This is the visible face of a rack server's right ear, and the grip by which it is hauled out. Measure outward from the chassis wall's outer face, and up and down from mid-height. Behind the part is a 2 mm steel bracket with a flat front, reaching from 3.6 to 20.3 mm out and 43.6 mm high. The last two are also the limits of the rack panel. A captive screw's sleeve, 6.6 mm across, passes through at 11.55 mm out, at mid-height, into the bracket. Its knob is 12.4 mm across, stands 12 to 23.5 mm ahead of the bracket and has to be turned by fingers. The bracket's 3 mm hole, 11 mm out and 13.5 mm above mid-height, has to stay open to the front. Drive fronts end 3.2 mm inside the wall's outer face and slide straight out past the grip. The rack door leaves 25 mm ahead of the panel. A filled server of 20 kg means 98 N on each grip, so take 100 N in any direction. Yearly need: 3,000. It should look tidy, in black.

One sheet with one bend does both jobs: a face against the bracket and a leg standing forward as the grip. I put the leg in line with the chassis wall, just inside its outer face. Drives still pass with 1.7 mm to spare. The knob is about 5 mm away, and its front 9 mm stands past the grip, where fingers can turn it.

The leg stands 13 mm forward, about half the room before the door. A sideways pull of 100 N at its edge gives 1,300 Nmm at the root, where 43.6 x 1.5 mm of steel sees 80 MPa. DC01 carries that, so 1.5 mm is enough. The leg narrows toward its front edge, with 2 mm corner radii for the hand, and has two 5 mm holes.

The face has a 7 mm hole for the sleeve and an 8 x 6 mm window above it, which leaves the bracket's 3 mm hole open. It is welded to the bracket, so no screw heads show. A progressive tool cuts and bends it, and black paint follows welding. A 6.6 mm hole would give the sleeve no play, and paint of some 0.06 mm a side would make it about 0.1 mm too tight. At 7 mm the painted hole leaves about 0.3 mm of play, and the sleeve's 10 mm shoulder still covers it. A stepped pin centres it on the bracket's own hole for welding, and a plug keeps paint out of the latter.

The model, in CadQuery:

```python
"""Right ear plate. The ear's face with its grip; s is 1 on the right and -1 on the left.

x = 0 is the middle of the chassis, so its wall's outer face is at x = 221.
y = 0 is the front of the face, with the grip toward -y; z = 0 is mid-height.
"""

import cadquery as cq

HEIGHT = 43.6
SIDE = 221
PANEL = 482.6
RACK_HOLES = 465.1
PLATE_T = 1.5
GRIP = 13
EAR_HOLE = (232, 13.5)
FERRULE_HOLE = 7  # passes the 6.6 ferrule after painting

s = 1

# Sheet bent from the grip to the face
inner = (s * SIDE, 0)
outer = (s * (SIDE - PLATE_T), PLATE_T)
ear = (
    cq.Workplane("XY", origin=(0, 0, -HEIGHT / 2))
    .polyline([
        (outer[0], -GRIP),
        outer,
        (s * PANEL / 2, PLATE_T),
        (s * PANEL / 2, 0),
        inner,
        (inner[0], -GRIP),
    ])
    .close()
    .extrude(HEIGHT)
)
ear = ear.edges("|Z").edges(cq.selectors.NearestToPointSelector((*outer, 0))).fillet(2 * PLATE_T)
ear = ear.edges("|Z").edges(cq.selectors.NearestToPointSelector((*inner, 0))).fillet(PLATE_T)

# Outline of the grip, with its two holes
grip = (
    cq.Workplane("YZ")
    .polyline([
        (-GRIP, -17.5),
        (-2, -HEIGHT / 2),
        (2, -HEIGHT / 2),
        (2, HEIGHT / 2),
        (-2, HEIGHT / 2),
        (-GRIP, 17.5),
    ])
    .close()
    .extrude(PANEL, both=True)
    .edges("|X").edges("<Y").fillet(2)
)
grip_holes = (
    cq.Workplane("YZ")
    .pushPoints([(-7.5, -13), (-7.5, 13)])
    .circle(2.5)
    .extrude(PANEL, both=True)
)
ear = ear.intersect(grip).cut(grip_holes)

# Outer corners of the face
ear = ear.edges("|Y").edges(">X" if s > 0 else "<X").fillet(1.5)

# Ferrule hole and ear slot
ferrule = (
    cq.Workplane("XZ")
    .center(s * RACK_HOLES / 2, 0)
    .circle(FERRULE_HOLE / 2)
    .extrude(-PLATE_T)
)
slot = (
    cq.Workplane("XZ")
    .center(s * (226.5 + 234.5) / 2, EAR_HOLE[1] - 0.7)
    .rect(234.5 - 226.5, 6)
    .extrude(-PLATE_T)
)

result = ear.cut(ferrule).cut(slot)
```
